Foot of a large six-axis robot arm. Datum: centre of the foot face, x forward, z up.
- Below: a pedestal with eight M24 threads on an 800 mm circle, in pairs 15° apart about the diagonals, and two 20 mm pins on that circle at 135° and 315°.
- Above, at z = 200: the fixed side of the first axis's reducer, 400 mm across, with sixteen M16 threads on a 340 mm circle.
- Through the middle: a 120 mm harness tube with a 142 × 4 mm collar under the reducer.
- Behind, at x = −624: a sealed connector panel, y ±255, z 30 to 232. Its cables run to the tube. In the box, at x = −430, their clip takes two M6 threads at y ±20, z 168, and an earth lead takes one at y −70, z 168.
- In front, at x = 294, z = 181: a calibration gauge, in a 6 mm hole 8 mm deep.
- A 44 mm stop pin turns with the arm at radius 305 mm, reaching down to z = 208. It must be caught just past ±170°, at up to 8 kNm.
- Loads: 1.4 t, 15 kNm tilting, 11 kNm about the axis.
- Dusty hall; ten a year.

Cable box, drum and feet have to be one stiff piece, and at ten a year that means a sand casting. Ductile iron suits it because the stop takes crash loads.

The drum's wall is about 10 mm, with ribs round its neck. The deck keeps 26 mm under the M16 heads, which are reached from below. At the foot, tilting adds 2 × 15 / (8 × 0.4) = 9.4 kN to the worst M24 bolt, so the feet are 46 mm thick there. Only four raised soles touch the pedestal, which keeps milling short.

The stop is a lug at the rear, 44 mm wide where it meets the pin. Half of each width makes 44 mm at radius 305, so contact comes at 171.7°. The pin pushes with 8 / 0.305 = 26 kN, and the lug flares toward its root.

The box behind opens into the drum, and a rebate round its mouth takes the panel's seal. That seal alone would let dust in from the drum, which stands 20 mm clear of the pedestal between the soles and has an open 44 mm hole in front. So the 340 × 92 mm window between box and drum is closed round the cables by a foam-lined plate, 400 × 112 mm, split at z = 88 through the cables' middle. It is asked of the cable clip's designer. The window reaches down to the box's floor, so the plate stands there on foam; the clip sits 10 mm off the wall, so plate and foam together may be 8 mm thick, and they go in before the clip.

The plate's four M6 threads are in the box's wall at y ±190, z 75 and 115, two for each half, where a slim extension reaches them over the mouth's rim. The wall is only 10 mm thick, so they go right through it, and their screws are put in with sealing threadlocker.

CAD program (CadQuery, mm):

```python
"""Base."""

import math
import cadquery as cq

STOCK = 3  # on cast faces that are machined
LEAD = 1  # lead-in chamfer
PILOT = 4  # depth of a carrier's pilot


def polar(r, angle):
    return r * math.cos(math.radians(angle)), r * math.sin(math.radians(angle))


def ring(d, count, phase=0.5):
    return [polar(d / 2, 360 * (k + phase) / count) for k in range(count)]


def grid(us, vs):
    return [(u, v) for u in us for v in vs]


CARRIER_D = 400
CARRIER_RING = (340, 16)  # circle and count of the M16 screws
BASE_CIRCLE = 800
BASE_BOLT_ANGLE = 7.5  # to each side of a foot's middle
BASE_BOLT_POINTS = [polar(BASE_CIRCLE / 2, a + b) for a in (45, 135, 225, 315) for b in (-BASE_BOLT_ANGLE, BASE_BOLT_ANGLE)]
FOOT_SEAT = 46
BASE_TOP, BASE_DECK = 200, 26
BASE_PROFILE = ((0, 20), (348, 20, 6), (338, 146, 14), (306, 150, 5), (298, 194, 8), (218, 197, 3), (215, BASE_TOP + PILOT + STOCK), (0, BASE_TOP + PILOT + STOCK))
BASE_ROOM = ((0, 0), (339, 0), (329, 135, 8), (294, 139, 8), (288, BASE_TOP - BASE_DECK - 2, 12), (0, BASE_TOP - BASE_DECK - 2))
BASE_FOOT = ((215, 215), (270, 195), (377, 205, 15), (377, 300, 30), (317, 360, 30), (205, 360, 15), (195, 270))
BASE_BUTTRESS = ((62, 24), (205, 24), (205, 46, 5), (128, 146, 12), (62, 146, 6))
BASE_LUG = ((300, 55), (425, 55, 10), (425, 125, 15), (365, 172, 20), (300, 172))
BASE_STOP_X = (-346, -284)
BOX_END, BOX_HALF, BOX_Z, BOX_WALL = -624, 255, (30, 232), 8
BOX_RIM = 26
BOX_REBATE = (18, 4)
SLEEVE_D = 120
SLEEVE_COLLAR = (142, 4)
BASE_CLIP_X = -430
CLIP_POINTS = [(-20, 168), (20, 168)]
EARTH_POINT = (-70, 168)


def corners(points):
    """Each corner (u, v, radius) of a polygon as the start, middle and end of its arc, or as one point."""
    out = []
    for before, here, after in zip((points[-1], *points[:-1]), points, (*points[1:], points[0])):
        p = cq.Vector(*here[:2])
        if len(here) < 3 or not here[2]:
            out.append((p,))
            continue
        a, b = (cq.Vector(*before[:2]) - p).normalized(), (cq.Vector(*after[:2]) - p).normalized()
        half = math.acos(a.dot(b)) / 2
        run = here[2] / math.tan(half)
        out.append((p + a * run, p + (a + b).normalized() * (here[2] / math.sin(half) - here[2]), p + b * run))
    return out


def outline(work, points):
    """Draws a closed polygon of corners (u, v, radius) on a workplane."""
    arcs = corners(points)
    work = work.moveTo(arcs[-1][-1].x, arcs[-1][-1].y)
    for arc in arcs:
        work = work.lineTo(arc[0].x, arc[0].y)
        if len(arc) == 3:
            work = work.threePointArc(arc[1], arc[2])
    return work.close()


def oblong(u0, u1, v0, v1, r=0):
    return (u0, v0, r), (u1, v0, r), (u1, v1, r), (u0, v1, r)


def box_section(inset, r):
    return oblong(inset - BOX_HALF, BOX_HALF - inset, BOX_Z[0] + inset, BOX_Z[1] - inset, r)


def prism(plane, points, start, end):
    return outline(cq.Workplane(plane).workplane(offset=start), points).extrude(end - start)


def turned(profile):
    """Revolves a profile of (radius, level, corner radius)."""
    return outline(cq.Workplane("XZ"), profile).revolve()


def seat(mouth, d, depth):
    """A seat with a lead-in at its mouth."""
    r, floor = d / 2, mouth - depth
    return turned(((0, floor), (r, floor), (r, mouth - LEAD), (r + LEAD + 0.2, mouth + 0.2), (0, mouth + 0.2)))


def drill(plane, level, points, d, depth):
    """Flat-floored holes; "depth" runs along the plane's normal."""
    return cq.Workplane(plane).workplane(offset=level).pushPoints(points).circle(d / 2).extrude(depth)


def tapped(level, points, thread, depth):
    """M6 holes that run toward +X, tapped to "thread" deep."""
    return drill("YZ", level, points, 6, thread).union(drill("YZ", level, points, 5, depth))


# the hollow inside the pedestal and its box
room = (
    turned(BASE_ROOM)
    .cut(prism("XY", oblong(272, 400, -72, 72, 10), 24, BASE_TOP))
    .union(prism("YZ", box_section(BOX_WALL, 8), BOX_END + 22, -420))
    .union(prism("YZ", box_section(BOX_RIM, 10), BOX_END - 1, BOX_END + 23))
    .union(prism("YZ", box_section(BOX_REBATE[0], 18), BOX_END - 1, BOX_END + BOX_REBATE[1]))
)
# pad for the earth screw and the clip
pad_run = CLIP_POINTS[1][0] - EARTH_POINT[0]
pad = (
    cq.Workplane("YZ", origin=(BASE_CLIP_X, EARTH_POINT[0] + pad_run / 2, EARTH_POINT[1]))
    .slot2D(pad_run + 24, 24)
    .extrude(-419 - BASE_CLIP_X)
)
room = room.cut(pad).union(prism("YZ", oblong(-170, 170, BOX_Z[0] + BOX_WALL, 130, 8), -421, -250))

# pedestal with its ribs
base = turned(BASE_PROFILE)
rib = prism("XZ", ((285, 135), (336, 135), (324, 190, 8), (285, 192)), -13, 13)
for a in range(15, 360, 15):
    if a % 90:
        base = base.union(rib.rotate((0, 0, 0), (0, 0, 1), a))

# feet and their soles
feet = prism("XY", BASE_FOOT, 18, FOOT_SEAT + STOCK).mirror("YZ", union=True).mirror("XZ", union=True)
soles = (
    cq.Workplane("XY")
    .polarArray(polar(BASE_CIRCLE / 2, BASE_BOLT_ANGLE)[0], 45, 360, 4)
    .slot2D(2 * polar(BASE_CIRCLE / 2, BASE_BOLT_ANGLE)[1] + 72, 72, 90)
    .extrude(18)
)
base = base.union(feet).union(soles)

# buttresses, lugs and the recess between the buttresses
base = (
    base.union(prism("YZ", BASE_BUTTRESS, 240, 366).mirror("XZ", union=True))
    .union(prism("YZ", BASE_LUG, -20, 20).mirror("XZ", union=True))
    .union(prism("YZ", oblong(-62, 62, 24, 44), 300, 366))
    .cut(prism("XZ", ((294, 210), (294, 110, 30), (350, 44), (380, 44), (380, 210)), -61, 61))
)

# box
base = base.union(prism("YZ", box_section(0, 14), BOX_END, -410))
base = base.union(prism("YZ", oblong(-180, 180, BOX_Z[0], 140, 14), -411, -270))

# fixed stop of axis 1
base = base.union(prism("YZ", ((-45, 138), (45, 138), (22, 204, 20), (22, 290, 6), (-22, 290, 6), (-22, 204, 20)), *BASE_STOP_X))

base = base.cut(room)

# top face, with the seats of the carrier and the sleeve
base = (
    base.cut(drill("XY", BASE_TOP + PILOT, [(0, 0)], 440, STOCK + 1))
    .cut(seat(BASE_TOP + PILOT, CARRIER_D, PILOT))
    .cut(seat(BASE_TOP, SLEEVE_COLLAR[0] + 1, SLEEVE_COLLAR[1]))
    .cut(seat(BASE_TOP - SLEEVE_COLLAR[1], SLEEVE_D, 30))
)

# carrier screws, from below
screw_seat = BASE_TOP - BASE_DECK
base = base.cut(drill("XY", screw_seat - 3, ring(*CARRIER_RING), 26, 3))
base = base.cut(drill("XY", screw_seat - 3, ring(*CARRIER_RING), 17.5, BASE_DECK + 7))

# feet: bolts, clamping holes and dowels
base = (
    base.cut(drill("XY", FOOT_SEAT + 4, BASE_BOLT_POINTS, 48, -4))
    .cut(drill("XY", FOOT_SEAT + 4, BASE_BOLT_POINTS, 26, -58))
    .cut(drill("XY", FOOT_SEAT + 4, grid((-320, 320), (-320, 320)), 9, -36))
    .cut(drill("XY", 0, ring(BASE_CIRCLE, 2, phase=0.75), 20, 23))
)

# box: clip, earth screw, window plate and panel
base = (
    base.cut(tapped(BASE_CLIP_X, CLIP_POINTS, 12, 15))
    .cut(tapped(BASE_CLIP_X, [EARTH_POINT], 11, 14))
    .cut(tapped(-420, grid((-190, 190), (75, 115)), 11, 12))  # through the box's wall, for the plate that keeps the drum's dust out; screws sealed with threadlocker
    .cut(tapped(BOX_END, grid((-225, 0, 225), (BOX_Z[0] + 9, BOX_Z[1] - 9)), 15, 18))
)

# front opening, and the hole that takes the calibration gauge when the axis stands at zero
base = base.cut(drill("YZ", 306, [(0, 150)], 44, -40))
base = base.cut(drill("YZ", 294, [(0, 181)], 6, -8))

result = base
```
